A finger that enters the 508 mm eye of a steel coil is built from two of these plates, 24 a year, set 102 mm apart with ribs between their rear edges. With x to the rear from the finger's front edge and z up from the beam's underside, each plate is welded to the inside of a 30 mm beam side (z 0 to 300, but reaching down to z = -230 along the finger's front edge, with welded slideways that end at x = -140), and a gripping block hangs between the pair on 50 mm cross pins at (90, -222) and (48, -575), its face at x = -50. The coil pushes the block rearward with up to 430 kN at z = -445, which gives this plate 79 kN at the upper pin and 136 kN at the lower, and inside the beam a bearing cup 137 mm across lies on an axis at z = 150, from x = -264 to -221.

The plate is a cantilever loaded at two pins, so it is deepest where it leaves the beam. At z = -20 the moment is 79 × 0.202 + 136 × 0.555 = 91 kN m. On a section of 50 × 300 mm that is about 120 MPa before the beam side helps, which S355 carries well. Toward the tip the depth falls to 160 mm, which leaves room to steer into the eye.

The inner corner at the beam is rounded to 20 mm, since the front edge is in tension there. A toe runs on inside the beam to x = -250, 110 mm past the end of the slideways, so the beam's section doesn't drop suddenly. Its top stays low enough to clear the bearing cup.

The 50 mm plate is flame-cut. The pin holes are opened through both plates after welding, so they line up.

CAD program (OpenSCAD, mm):

```openscad
// Finger cheek, drawn lying flat: y here is the height above the beam's underside, and z runs through the thickness.

$fn = 96;

FINGER_T = 50;
FINGER_ROOT = [300, -80];
FINGER_TIP = [160, -675];
SHOE_PIN_D = 50;
SHOE_PINS = [[90, -222], [48, -575]];
// the finger's cheeks run on inside the beam, past the end of the slideways
FINGER_TOE = -250;
THROAT_Z = -20;
THROAT_R = 20;
WAY_END = -140;

// The throat's arc runs from the sloping underside to the finger's upright edge.
throat_turn = 90 - atan2(15 - THROAT_Z, -WAY_END);
throat_centre = [-THROAT_R, THROAT_Z - THROAT_R * tan(throat_turn / 2)];
throat_steps = ceil($fn * throat_turn / 360);

module outline() {
    polygon(concat(
        [[-80, 85], [FINGER_TOE, 40], [FINGER_TOE, 15], [WAY_END, 15]],
        [for (i = [0 : throat_steps])
            let (a = throat_turn * (1 - i / throat_steps))
            throat_centre + THROAT_R * [cos(a), sin(a)]],
        [[0, FINGER_TIP.y], FINGER_TIP, FINGER_ROOT, [FINGER_ROOT.x, 85]]
    ));
}

linear_extrude(FINGER_T)
    difference() {
        outline();
        for (p = SHOE_PINS)
            translate(p) circle(d = SHOE_PIN_D);
    }
```
